- Hand lever that locks a drone's folding arm. Datum: its pivot; x toward the rotor, z up; mm.
- Pivot: a 5 mm pin, 28 long, fixed in a lug 10 wide.
- It draws a keeper toward the pivot with about 500 N. The keeper's 5 mm ends stand out on both sides of a second 10 mm lug, at (13, 0.5). They lie 0.3 mm above the axis of its 6 mm body, so turning the keeper shifts them along x. Pins and lugs give 0.035 under that force.
- That lug rises to z = 7.2. A key must reach the set screw on top of it, which locks the keeper, at x = 13, with the lever shut.
- The lever opens upward by 97° and must stay shut by itself.
- A safety catch, 6 wide, turns on a 3 mm pin, 20 long, at (72, 1.5). It needs x = 62 to 87.5, up to z = 6. Its 4 mm spring stands at x = 82, up to z = 7.
- A sponge block, top at z = 4 when free, x = 54 to 63, stops rattle.
- 600 a year, outdoors.

The lever straddles both lugs, so the pull is shared by two hooks, one on each side. A slot of 10.6 mm clears the lugs and leaves cheeks of 8.7 mm.

The hooks' faces stand at x = 15.465, while the keeper's far side is at 15.5. Of that 0.035 mm, play takes up 0.015 at the pivot and 0.01 at the keeper's body; the 0.01 left gives only some 140 N. So the 500 N is set on each arm by turning the keeper, until the lever takes about 20 N at its tail to shut: 5° moves the ends out by the missing 0.025 mm. The keeper lies 0.5 mm above the pivot, so its pull turns the lever shut.

Over the hooks' notch, the weakest section, tension and bending give under 20 MPa. 7075-T6, milled and hard anodised, suits the rubbing hooks. Both pins' holes are plugged in the bath, as a coat of 0.03 mm would narrow them by 0.03 mm, which is all the play that the pivot has.

The tail runs to x = 99, narrowed to 20 mm. A pocket 6.4 mm wide takes the catch, with a shallow seat for its spring. The underside at z = 2 presses the sponge by 2 mm. A 2.5 mm hole at x = 13 passes the key; another at the tail takes a tag.

CAD program (build123d, mm):

```python
"""Latch lever."""

from functools import cache
from build123d import *

PIN_PRESS, PIN_PLAY = 0.02, 0.03  # reamed holes under and over a dowel
BLEND_S = 3.3
BLEND_M = 6.6
LATCH_Z, LATCH_X, LATCH_HALF, LATCH_PIN, KEEPER_PAST = 41, 6.5, 5, 5, 0.5  # the keeper lies past dead centre
KEEPER_D = 6
KEEPER_PLAY = 0.02
KEEPER_THROW = 0.3
KEEPER_SCREW = 4
LEVER_BACK, LEVER_HEAD, LEVER_L, LEVER_TOP, LEVER_TIP, LEVER_UNDER, CHEEK = 8, 32, 99, 12, 8.5, 2, 7.5  # from its pin
LEVER_HALF, TAIL_HALF, LEVER_PLAY, HOOK_END, TAIL_HOLE, TAIL_HOLE_X = 14, 10, 0.3, 23, 2.5, 92
HOOK_GRIP = 0.035  # by so much the hooks' faces stand short of the keeper's far side; play takes up part of it, and the keeper is turned to set about 500 N, for 20 N at the lever's tail
CATCH_AT, CATCH_PIN, CATCH_HALF, CATCH_POCKET, CATCH_ROOF = (72, 1.5), 3, 3, (62, 87.5), 6  # the safety catch: its pivot, pin and half width, and its pocket's ends and roof
CATCH_SPRING = 10
SPRING_SEAT = 1
SPRING_ROOM = (4.8, 4.4)  # its seats in the lever and in the catch
BASE = (Align.CENTER, Align.CENTER, Align.MIN)
Y = Vector(0, 1, 0)
Z = Vector(0, 0, 1)
KEEPER_Z = LATCH_Z + KEEPER_PAST - KEEPER_THROW
KEEPER_TOP = KEEPER_Z + (KEEPER_D - KEEPER_PLAY) / 2 + KEEPER_SCREW
LEVER_WEB = KEEPER_TOP - LATCH_Z + LEVER_PLAY


def facing(at, way):
    """A place whose z points along way."""
    return Location(Plane(at, z_dir=way))


def holes(points, way, d, depth):
    """Round holes from points along way."""
    with Locations(*[facing(p, way) for p in points]):
        Cylinder(d / 2, depth, align=BASE, mode=Mode.SUBTRACT)


def near(shapes, test):
    return [v for v in shapes if test(v)]


def same(a, b):
    return abs(a - b) < 0.001


def outline(*corners):
    """A polygon of (x, y) or (x, y, radius) corners."""
    with BuildSketch() as shape:
        points = [c[:2] for c in corners]
        turn = sum(a[0] * b[1] - a[1] * b[0] for a, b in zip(points, points[1:] + points[:1]))
        Polygon(*(points if turn > 0 else points[::-1]), align=None)
        for x, y, r in [c for c in corners if len(c) > 2]:
            fillet(near(shape.vertices(), lambda v: same(v.X, x) and same(v.Y, y)), r)
    return shape.sketch


def both_sides(*corners):
    """A polygon from its corners at +y."""
    return outline(*corners, *[(c[0], -c[1], *c[2:]) for c in corners[::-1]])


@cache
def make_latch_lever():
    flank, roof = 2 * LATCH_X + LATCH_PIN / 2 - HOOK_GRIP, KEEPER_PAST + LATCH_PIN / 2
    boss, play = CATCH_AT[0], LATCH_HALF + LEVER_PLAY
    with BuildPart() as lever:
        with BuildSketch(Plane.XZ):
            add(outline((-LEVER_BACK, LEVER_TOP, 1.5), (-LEVER_BACK, -CHEEK, 7), (LEVER_BACK, -CHEEK, 7), (LEVER_BACK, roof, 2.45), (flank, roof, 2.45), (flank, -CHEEK, 1),
                        (HOOK_END, -CHEEK, 2), (LEVER_HEAD, LEVER_UNDER, BLEND_S), (boss - 9, LEVER_UNDER, BLEND_S), (boss - 3, -3.5, 3), (boss + 3, -3.5, 3),
                        (boss + 9, LEVER_UNDER, BLEND_S), (LEVER_L, LEVER_UNDER, 1.5), (LEVER_L, LEVER_TIP, 3), (LEVER_HEAD + 3, LEVER_TOP - 1, BLEND_S), (LEVER_HEAD, LEVER_TOP)))
        extrude(amount=LEVER_HALF, both=True)
        with BuildSketch():
            add(both_sides((-LEVER_BACK, LEVER_HALF, 2), (LEVER_HEAD - 6, LEVER_HALF, 4), (LEVER_HEAD + 2, TAIL_HALF, BLEND_M), (LEVER_L, TAIL_HALF, 6)))
        extrude(amount=2 * LEVER_TOP, both=True, mode=Mode.INTERSECT)
        with BuildSketch(Plane.XY.offset(LEVER_WEB)):
            add(both_sides((-2 * LEVER_BACK, play), (HOOK_END + 2, play, BLEND_S)))
        extrude(amount=-2 * LEVER_TOP, mode=Mode.SUBTRACT)
        with BuildSketch(Plane.XY.offset(CATCH_ROOF)):
            add(both_sides((CATCH_POCKET[0], CATCH_HALF + 0.2, 2.5), (CATCH_POCKET[1], CATCH_HALF + 0.2, 2.5)))
        extrude(amount=-2 * LEVER_TOP, mode=Mode.SUBTRACT)
        holes([(boss + CATCH_SPRING, 0, CATCH_ROOF)], Z, SPRING_ROOM[0], SPRING_SEAT)
        holes([(2 * LATCH_X, 0, 0)], Z, TAIL_HOLE, LEVER_TOP)  # a key reaches the keeper's screw with the lever shut
        holes([(TAIL_HOLE_X, 0, 0)], Z, TAIL_HOLE, LEVER_TOP)  # for a tag
        holes([(0, -LEVER_HALF, 0)], Y, LATCH_PIN + PIN_PLAY, 2 * LEVER_HALF)
        holes([(boss, -TAIL_HALF, CATCH_AT[1])], Y, CATCH_PIN - PIN_PRESS, 2 * TAIL_HALF)
    return lever.part


result = make_latch_lever()
```
